The magnet coil of a 24 V holding brake lies in a steel groove, and its wire must be kept off the steel. Design the insulating part between them.

The groove runs round the motor's axis, from 64 to 88 mm in diameter, and is 15.5 mm deep from the pole face. Its floor has one 4 mm hole at radius 38, for both coil leads. Opposite that hole, the groove's outer wall has a scallop that clears the stub of a moulding gate: 5 mm wide, 0.8 deep, and down to 3.5 below the pole face. The coil is wound beforehand, 600 turns of 0.4 mm wire, and needs 110 mm² of section. It is dropped in from the open side and potted; leave at least 1 mm of depth above your part for resin, below the pole face.

The coil gives off up to 29 W for hours on end in a motor casing at 100 °C. There is no load beyond fitting. 6,000 a year.

Copper needs the room, so walls must be thin, and they must stand heat well above 100 °C. PPS with 40% glass does both and is injection moulded.

The part is a ring-shaped channel, 1.2 mm thick on walls and floor. It has 0.2 mm of play to each side of the groove at its rim. It is 14.2 high, which leaves 1.3 below the pole face for resin.

The channel is 9.2 mm wide at the rim, 8.6 at the floor and 13 deep: about 115 mm², enough for the coil. The taper is a draft of 1.3°, against 1.2° on the outside, so the wall stays even within 0.03 mm.

Corners have 0.6 mm inside and 1.8 outside, again for an even wall. A 4 mm hole in the floor at radius 38 meets the one in the steel. The gate is on the outer wall at the rim, opposite that hole; its stub may stand out 0.5 mm, since the scallop there adds 0.8 to the play.

CAD program (CadQuery, mm):

```python
"""Coil cup. z = 0 is the underside of its floor, which lies on the groove's floor; z points to the pole face."""

import math
import cadquery as cq

BRAKE_GROOVE_ID = 64
BRAKE_GROOVE_OD = 88
BRAKE_LEAD_D = 4
BRAKE_GROOVE_R = (BRAKE_GROOVE_ID + BRAKE_GROOVE_OD) / 4
CUP_WALL = 1.2
CUP_H = 14.2
CUP_DRAFT = 1.2
CUP_PLAY = 0.2
CUP_FILLET = CUP_WALL / 2


def slope(length, angle):
    return length * math.tan(math.radians(angle))


def half_section(radius, *points):
    """Sketch for a revolve about z, through (radius, z) corners, the lowest ones filleted."""
    return cq.Sketch().polygon([*points, points[0]]).vertices("<Y").fillet(radius).reset()


CUP_IN, CUP_OUT = BRAKE_GROOVE_ID / 2 + CUP_PLAY, BRAKE_GROOVE_OD / 2 - CUP_PLAY
CUP_LEAN = slope(CUP_H, CUP_DRAFT)


def cup_room(play=0):
    """Section of the channel in the coil cup; with play, of the coil."""
    inner, outer = CUP_IN + CUP_WALL + play, CUP_OUT - CUP_WALL - play
    return half_section(CUP_FILLET, (inner + CUP_LEAN, CUP_WALL), (outer - CUP_LEAN, CUP_WALL), (outer, CUP_H), (inner, CUP_H))


heel = CUP_FILLET + CUP_WALL
cup = (
    cq.Workplane("XZ")
    .placeSketch(half_section(heel, (CUP_IN + CUP_LEAN, 0), (CUP_OUT - CUP_LEAN, 0), (CUP_OUT, CUP_H), (CUP_IN, CUP_H)))
    .revolve(360, (0, 0, 0), (0, 1, 0))
)
room = cq.Workplane("XZ").placeSketch(cup_room()).revolve(360, (0, 0, 0), (0, 1, 0))
lead = cq.Workplane("XY").center(BRAKE_GROOVE_R, 0).circle(BRAKE_LEAD_D / 2).extrude(CUP_H, both=True)

result = cup.cut(room).cut(lead)
```
